Design the swivelling holder for the front roller of a 4.8 kg floor robot; 200,000 are needed a year. Heights are from the floor and distances from the upright swivel axis. The roller is 24 mm across and 16 mm wide, and turns on a 3 × 22 mm steel pin 8 mm behind the axis at height 12 mm. A knurled steel stem, 4.3 mm across, enters from above between heights 31 and 24.8 mm, and its collar rests on the holder at 31 mm. All of it turns in a round recess 48 mm across. Take the robot's whole weight, 47 N, as the landing load off a sill. Hair collects here, so the owner must be able to pull roller and pin out downward by hand, yet they must stay in when the robot is lifted.

Glass-filled nylon suits a part that must be stiff under load and still have a springy snap. It is moulded as an upturned cup, 45.6 mm across, which turns with 1.2 mm to spare in the recess and shields the roller from hair.

Two cheeks carry the pin in open keyholes. Each mouth is 2.7 mm wide, so the front jaw must give 0.3 mm to pass the 3 mm pin. Two slits make that jaw a spring 1.8 mm thick, rooted 8 mm above the pin. I expect a pull of about 20 N, to be tested.

The slits leave about 1.7 mm of solid crown behind them to take the load. At the pin the cheek is 2.4 mm thick, so 23.5 / (1.7 × 2.4) = 5.8 MPa, which is low. Ribs outside the cheeks stop the pin 0.2 mm beyond its ends. The stem presses into a 4.25 mm bore, 6.4 mm deep.

CAD program (build123d, mm):

```python
"""Caster fork."""

import math
from functools import cache
from build123d import *

PIN_TIGHT = 2.95
LEAD_IN = 0.4


def polar(r, angle, about=(0, 0)):
    return (about[0] + r * math.cos(math.radians(angle)), about[1] + r * math.sin(math.radians(angle)))


CASTER_TRAIL = 8
CASTER_D = 24
CASTER_WIDTH = 16
CUP_D = 48
CUP_Z = 32
STEM_D = 4


def outline(*points):
    """A polygon."""
    face = Face(Wire.make_polygon([(x, y, 0) for x, y in points]))
    return face if face.normal_at().Z > 0 else -face


def hull(*circles, grow=0):
    """The outline that a band takes round circles (x, y, r)."""
    circles = [(x, y, r + grow) for x, y, r in circles]
    touched = [max(circles, key=lambda c: c[0] * math.cos(a) + c[1] * math.sin(a) + c[2]) for a in (math.radians(k + 0.4) for k in range(360))]
    circles = [c for c, before in zip(touched, touched[-1:] + touched) if c != before]
    ways = [math.degrees(math.atan2(b[1] - a[1], b[0] - a[0]) - math.acos((a[2] - b[2]) / math.dist(a[:2], b[:2]))) for a, b in zip(circles, circles[1:] + circles[:1])]
    edges = []
    for k, (x, y, r) in enumerate(circles):
        turn, after = (ways[k] - ways[k - 1]) % 360, circles[(k + 1) % len(circles)]
        edges.append(Edge.make_three_point_arc(*(polar(r, ways[k] - turn * part, (x, y)) for part in (1, 0.5, 0))))
        edges.append(Edge.make_line(polar(r, ways[k], (x, y)), polar(after[2], ways[k], after[:2])))
    face = Face(Wire(edges))
    return face if face.normal_at().Z > 0 else -face


def rect(x0, x1, y0, y1, r=0, grow=0):
    """A rectangle from its sides, with corner radius r."""
    (x0, x1), (y0, y1) = sorted((x0, x1)), sorted((y0, y1))
    if r:
        return hull((x0 + r, y0 + r, r), (x1 - r, y0 + r, r), (x1 - r, y1 - r, r), (x0 + r, y1 - r, r), grow=grow)
    return outline((x0 - grow, y0 - grow), (x1 + grow, y0 - grow), (x1 + grow, y1 + grow), (x0 - grow, y1 + grow))


def circle(d, at=(0, 0)):
    return Pos(*at) * Face(Wire.make_circle(d / 2))


def drafted(plans, z0, z1, draft=0.6, on=Plane.XY):
    """Solids from plans at level z0 to level z1 of a plane, narrowing on the way by the draft."""
    solids = []
    for face in (face for plan in (plans if isinstance(plans, list) else [plans]) for face in plan.faces()):
        solid = Solid.extrude(Pos(0, 0, z0) * face, (0, 0, z1 - z0))
        if draft:
            sides = [f for f in solid.faces() if abs(f.normal_at().Z) < 0.5]
            solid = solid.draft(sides, Plane((0, 0, z0), z_dir=(0, 0, z1 - z0)), draft)
        solids.append(solid if on is Plane.XY else solid.transform_shape(on.reverse_transform))
    return solids


def boss(plans, z0, z1, draft=0.6, on=Plane.XY):
    add(drafted(plans, z0, z1, draft, on))


def pocket(plans, z0, z1, draft=0.6, on=Plane.XY):
    add(drafted(plans, z0, z1, draft, on), mode=Mode.SUBTRACT)


def edges_at(shape, z):
    return [edge for edge in shape.edges() if all(abs((edge @ t).Z - z) < 1e-4 for t in (0, 0.5, 1))]


def domed(plans, z0, z1, r, draft=0.6):
    """Drafted solids whose edges at z1 are rounded: the outside of a shell, or the room in it."""
    return [solid.fillet(r, edges_at(solid, z1)) for solid in drafted(plans, z0, z1, draft)]


def rooted(solids, z, r):
    """Walls and posts with a fillet round their feet at level z."""
    found = []
    for solid in solids:
        box = solid.bounding_box()
        way = math.copysign(1, z - box.center().Z)
        floor = drafted(rect(box.min.X, box.max.X, box.min.Y, box.max.Y, 0, 3 * r), z, z + way, 0)[0]
        joined = (solid + floor).solid()
        feet = [edge for edge in edges_at(joined, z) if edge.distance_to(solid) < 1e-4]
        found.append(joined.fillet(r, feet) - floor)
    return found


def turned(profile, at=(0, 0)):
    """A solid of revolution about an upright axis; profile: (r, z)."""
    return Solid.revolve(Face(Wire.make_polygon([(at[0] + r, at[1], z) for r, z in profile])), 360, Axis((*at, 0), (0, 0, 1)))


def seats(d, places, z0, z1, draft=0):
    """Holes for pins, shafts, bushes and bearings, with a lead-in at their mouths at z0."""
    lead = z0 + math.copysign(LEAD_IN, z1 - z0)
    end = d / 2 - abs(z1 - lead) * math.tan(math.radians(draft))
    add([turned([(0, z0), (d / 2 + LEAD_IN, z0), (d / 2, lead), (end, z1), (0, z1)], at) for at in places], mode=Mode.SUBTRACT)


SIDE = Plane.XZ  # sketch (x, z), levels toward the right
PIN_MOUTH, JAW, JAW_SLIT, JAW_ROOT = 2.7, 1.8, 1, 8  # the pin's snap: its front jaw is a spring between two slits, which end so far above the pin
PIN_ROOM, PIN_STOP_Z = 11.2, CASTER_D / 2 + 0.7  # a rib outside each cheek comes down over the pin's end


def keyhole():
    """The caster's pin snaps in from below, so that the roller pulls out for cleaning."""
    lip = PIN_MOUTH / 2
    mouth = outline((-lip, 0), (-lip, -1.6), (-2.4, -5), (2.4, -5), (lip, -1.6), (lip, 0))
    return Pos(-CASTER_TRAIL, CASTER_D / 2) * (circle(PIN_TIGHT) + mouth)


def jaw_slits():
    """One rises from the keyhole and leaves the crown behind it to carry the pin; the other gives the jaw room."""
    r = JAW_SLIT / 2
    slits = [hull((x, JAW_ROOT, r), (x, end, r + (JAW_ROOT - end) / 100)) for x, end in ((PIN_MOUTH / 2 - r - 0.1, 0), (PIN_MOUTH / 2 + JAW + r, -5))]
    return [Pos(-CASTER_TRAIL, CASTER_D / 2) * slit for slit in slits]


@cache
def make_caster_fork():
    axle, top = (-CASTER_TRAIL, CASTER_D / 2), CUP_Z - 1
    wall, rim = 2.2, 15
    slabs = drafted([rect(-30, 30, side * (CASTER_WIDTH / 2 + 0.3), side * (CASTER_WIDTH / 2 + 3.1)) for side in (-1, 1)], top - 1, 5)
    rooms = (drafted(circle(CUP_D - 6.4), rim, top - wall)[0] - slabs).solids()
    cheek = drafted(hull((*axle, 4), *((x, z, 1) for x in (-18.4, 18.4) for z in (16.5, top - 4))), -12, 12, 0, SIDE)[0]
    with BuildPart() as fork:
        add(domed(circle(CUP_D - 2.4), rim, top, 1.5 * wall))
        add([room.fillet(wall / 2, room.edges() - edges_at(room, rim)) for room in rooms], mode=Mode.SUBTRACT)
        add([cheek & slab for slab in slabs])
        add(rooted(drafted(circle(8.6), top - wall, 24.6), top - wall, wall / 2))
        seats(STEM_D + 0.25, [(0, 0)], top, 24.6)  # on the stem's knurl
        boss([rect(axle[0] - 1.6, axle[0], side * (PIN_ROOM - 1), side * (PIN_ROOM + 1.5)) for side in (-1, 1)], top - wall, PIN_STOP_Z)
        pocket([keyhole(), *jaw_slits()], -PIN_ROOM, PIN_ROOM, 0, SIDE)
    return fork.part


result = make_caster_fork()
```
